The vertical ball screw of a stone router hangs in a pair of angular contact bearings, each 20 x 42 x 12 mm, and this part holds their outer rings against the underside of a 12 mm top plate without any axial play. The plate has a 42 mm recess, 4 mm deep, on the screw's axis; from that axis a carriage plate lies 29 mm behind, guide carriages rise past the bearings 32 mm to either side, and the rising ball nut comes within 45 mm of the top plate. Thrust reaches 4.5 kN up or down, the space is covered but oily, and 200 are needed a year.

Play in these bearings would show as steps in the carved depth, so the block must clamp the rings rather than merely house them. The pair is 24 mm high. The plate's recess takes 4 mm and the block's seat 19.7 mm, so a gap of 0.3 mm stays open between block and plate, and the screws press on the rings alone. The recess also centres the pair.

The block is milled from 6061, 62 x 54 x 26 mm. That leaves 2 mm to the carriage plate, 1 mm to the guide carriages at the top of their travel and 19 mm above the ball nut.

Below the 42 mm seat, a 36 mm bore leaves a lip 6.3 mm thick. Downward thrust alone shears it at 4500 / (π x 42 x 6.3) = 5.4 MPa, but the screws' pull bears on it as well. At 5 N m an M5 screw pulls about 5 / (0.2 x 0.005) = 5000 N, so the lip sees up to (4 x 5000 + 4500) / (π x 42 x 6.3) = 29 MPa; 6061-T6 yields in shear at about 140 MPa. Four M5 threads, at 48 x 40 mm, carry 1.1 kN of the thrust each, less than that pull, so the rings stay clamped.

The model, in build123d:

```python
"""Bearing block."""

from build123d import *

UP = (0, 0, 1)
RIGHT = (1, 0, 0)
BACK = (0, 1, 0)
ORIGIN = (0, 0, 0)


def both(size, middle=0):
    return (middle - size, middle + size)


PITCH = {3: 0.5, 4: 0.7, 5: 0.8, 6: 1, 8: 1.25, 10: 1.5, 12: 1, 20: 2.5}  # ISO 261, coarse but for M12 x 1
BEARING_D = 42
BEARING_W = 12
BEARING_LIP = 36
LEAD_IN = 0.5
BEARING_PILOT = 4
SUPPORT, SUPPORT_BOLTS = (62, 54, 26), [(x, y) for x in both(24) for y in both(20)]
NIP = 0.3  # the gap that stays open between the block's top, at z = 0, and the plate above


def at(point=ORIGIN, way=UP, x=None):
    """A place whose z points along way."""
    return Location(Plane(point, x or (BACK if abs(way[0]) == 1 else RIGHT), way))


def level(points, z):
    return [(x, y, z) for x, y in points]


def block(x, y, z, mode=Mode.ADD):
    with Locations((sum(x) / 2, sum(y) / 2, sum(z) / 2)):
        Box(x[1] - x[0], y[1] - y[0], z[1] - z[0], mode=mode)


def drill(points, way, d, depth):
    """Holes into the face that looks along way."""
    with Locations(*[at(p, way) for p in points]):
        Cylinder(d / 2, depth, align=(Align.CENTER, Align.CENTER, Align.MAX), mode=Mode.SUBTRACT)


def tap(points, way, m, depth):
    """Blind threads, drilled three pitches deeper."""
    core, drilled = round(m - PITCH[m], 1), depth + 3 * PITCH[m]
    with BuildPart() as hole:
        turned((0, 0), (m / 2, 0), (m / 2, -depth), (core / 2, -depth), (core / 2, -drilled), (0, -drilled - 0.3 * core))
    with Locations(*[at(p, way) for p in points]):
        add(hole.part, mode=Mode.SUBTRACT)


def seat(point, way, d, depth):
    """An H7 bore with its lead-in."""
    drill([point], way, d, depth)
    with Locations(at(point, way)):
        Cone(d / 2 - LEAD_IN, d / 2 + LEAD_IN, 2 * LEAD_IN, align=(Align.CENTER, Align.CENTER, Align.MAX), mode=Mode.SUBTRACT)


def outline(plane, *corners):
    """A sketch through corners (u, v), or (u, v, radius)."""
    points = [c[:2] for c in corners]
    if sum(a[0] * b[1] - a[1] * b[0] for a, b in zip(points, points[1:] + points[:1])) < 0:
        points.reverse()
    with BuildSketch(plane) as sketch:
        Polygon(*points, align=None)
        for u, v, radius in (c for c in corners if len(c) == 3):
            fillet(sketch.vertices().sort_by_distance((u, v, 0))[0], radius)
    return sketch.sketch


def turned(*profile, mode=Mode.ADD):
    """A revolve about z through (radius, z)."""
    revolve(outline(Plane.XZ, *profile), Axis.Z, mode=mode)


w, l, h = SUPPORT
with BuildPart() as part:
    block(both(w / 2), both(l / 2), (-h, 0))
    drill([ORIGIN], UP, BEARING_LIP, h)
    seat(ORIGIN, UP, BEARING_D, 2 * BEARING_W - BEARING_PILOT - NIP)
    tap(level(SUPPORT_BOLTS, 0), UP, 5, 10)

result = part.part
```
